- Corner upright at one end of a vehicle body, left and right; 40 a year.
- Datum: its foot, level with the underside of the deck frame.
- From 0 to 50 mm up, a cross tube meets its inner face and a lengthwise tube its back. Both are 50 mm square. A second such lengthwise tube meets its back from 640 to 690 mm, and a panel's fixing tab at 360 mm.
- At the top, a 50 mm square tube leans inward at 45°. The outer faces of the two meet 750 mm above the datum.
- A 3 mm bulkhead is welded to its front. It carries a cabinet and switchgear of about 60 kg, centred 150 mm ahead and shared by two posts. Allow for 3 g on rough ground.
- Stands in rain and road dirt.

Half of 60 kg at 3 g is about 900 N. At 150 mm that bends the post with 135 N m, or 17 MPa in a 50 × 50 × 3 tube. Strength doesn't set the size, then; the joints do. A 50 mm square matches every tube that meets it, so faces lie flush and the bulkhead lands on a flat front.

The top is mitred at 22.5°, half of the 45° turn, so both tubes show the same cut face and the weld closes the joint all round. The outer edge is 750 mm long and the inner one 729 mm. The foot is cut square and closed by a 3 mm steel cap, 46 mm square, welded all round under it. Left open, it would let blown rain and damp air into the bore from below, where paint hardly reaches, and the post would rust from inside. The cap overlaps the 44 mm bore by 1 mm a side and leaves a 2 mm ledge for its weld. It reaches 3 mm below the datum, where nothing meets the post.

The post is sawn from S355 hollow section and painted with the frame.

CAD program (CadQuery, mm):

```python
"""Front post."""

from math import radians, tan
import cadquery as cq

SHOULDER = 150
DECK = 890
TOP = 1790
TUBE, TUBE_WALL, TUBE_R = 50, 3, 5
CAP_T, CAP_INSET = 3, 2  # the inset leaves a ledge for the cap's weld
MID = TUBE / 2
MITRE = 22.5
MITRE_BACK = MID * tan(radians(MITRE))


def rectangle(width, height, radius):
    return cq.Sketch().rect(width, height).vertices().fillet(radius)


def hollow_section(length, width=TUBE, height=TUBE, wall=TUBE_WALL, radius=TUBE_R, start=0, end=0):
    """Box section along z, its ends mitred toward x by so many degrees."""
    base = cq.Workplane("XY", origin=(0, 0, -width))
    outer = base.placeSketch(rectangle(width, height, radius)).extrude(length + 2 * width)
    bore = base.placeSketch(
        rectangle(width - 2 * wall, height - 2 * wall, radius - wall)
    ).extrude(length + 2 * width)
    start_rise = width * tan(radians(start))
    end_rise = width * tan(radians(end))
    side = (
        cq.Workplane("XZ")
        .polyline([
            (-width, -start_rise),
            (width, start_rise),
            (width, length + end_rise),
            (-width, length - end_rise),
        ])
        .close()
        .extrude(height, both=True)
    )
    return outer.cut(bore).intersect(side)


post = hollow_section(TOP - SHOULDER - MITRE_BACK - DECK, end=MITRE)
cap = (
    cq.Workplane("XY")
    .placeSketch(rectangle(TUBE - 2 * CAP_INSET, TUBE - 2 * CAP_INSET, TUBE_R - CAP_INSET))
    .extrude(-CAP_T)
)  # cap under the foot, keeps rain out of the bore

result = post.union(cap)
```
